- Fixed stud for the earth cable of a car, on a half-hard copper bar 4 mm thick.
- Datum: the bar's underside. The battery's top can lie directly beneath, so nothing may stand out there.
- The bar has a reamed 9 mm hole, countersunk from below to 14 mm at 120°.
- On top come a cable lug with an 8.4 mm hole, up to 4.5 mm thick, a conical washer 2 mm thick, and a plain M8 x 1.25 nut 6.8 mm high.
- The nut is tightened to 16 N m from above; nobody can hold the stud from below.
- The fitter often starts the nut without seeing it.
- Salt and damp, -40 to +105 °C. 200,000 a year.

Two loads reach the bar, and I give each its own feature. The pull, about 16 / (0.2 x 0.008) = 10 kN, goes into a countersunk head 13 mm wide that lies flush in the bar; it presses on the copper with about 150 MPa. The thread's torque goes into a knurl of 9.1 mm mean diameter, which cuts into the 9 mm hole and ends 0.5 mm below the bar's top, so the lug lies flat.

Lug, washer and nut need 13.3 mm, so the thread runs to 14 mm above the bar. Above it a plain pilot, 5 mm in diameter, centres the nut before it meets the thread.

In the thread the pull is 10,000 / 36.6 = 273 MPa, which suits hardened 23MnB4 with a zinc flake coat. All the steps are round and in line, so the stud is cold formed: the pilot extruded, the head upset in two blows, then knurl and thread rolled.

The model, in CadQuery:

```python
"""Cable stud."""

from math import radians, tan
import cadquery as cq

BAR_T = 4
STUD_D = 8
STUD_THREAD = 14
STUD_L = 22.5
PILOT_D = 5
KNURL_D = 9.1
KNURL_TOP = 3.5
STUD_HEAD_D = 13
SINK_D, SINK_ANGLE = 14, 120  # the head lies flush, level with the bar's underside


def sink_depth(d):
    """How deep the stud's countersink is where it is d across."""
    return round((SINK_D - d) / 2 / tan(radians(SINK_ANGLE / 2)), 2)


def stud_profile(d):
    """Half section of the stud with its thread at diameter d: countersunk head, knurled neck with its lead-in, thread, pilot."""
    top = BAR_T + STUD_THREAD + 1
    return [(0, 0), (STUD_HEAD_D / 2, 0), (STUD_HEAD_D / 2, sink_depth(STUD_HEAD_D)), (KNURL_D / 2, sink_depth(KNURL_D)), (KNURL_D / 2, KNURL_TOP),
            (d / 2, KNURL_TOP + 0.6 * (KNURL_D - d)), (d / 2, top - (d - PILOT_D) / 3), (PILOT_D / 2, top), (PILOT_D / 2, STUD_L - 0.3), (PILOT_D / 2 - 0.3, STUD_L), (0, STUD_L)]


stud = cq.Workplane("XZ").polyline(stud_profile(STUD_D)).close().revolve(360, (0, 0, 0), (0, 1, 0))

result = stud
```
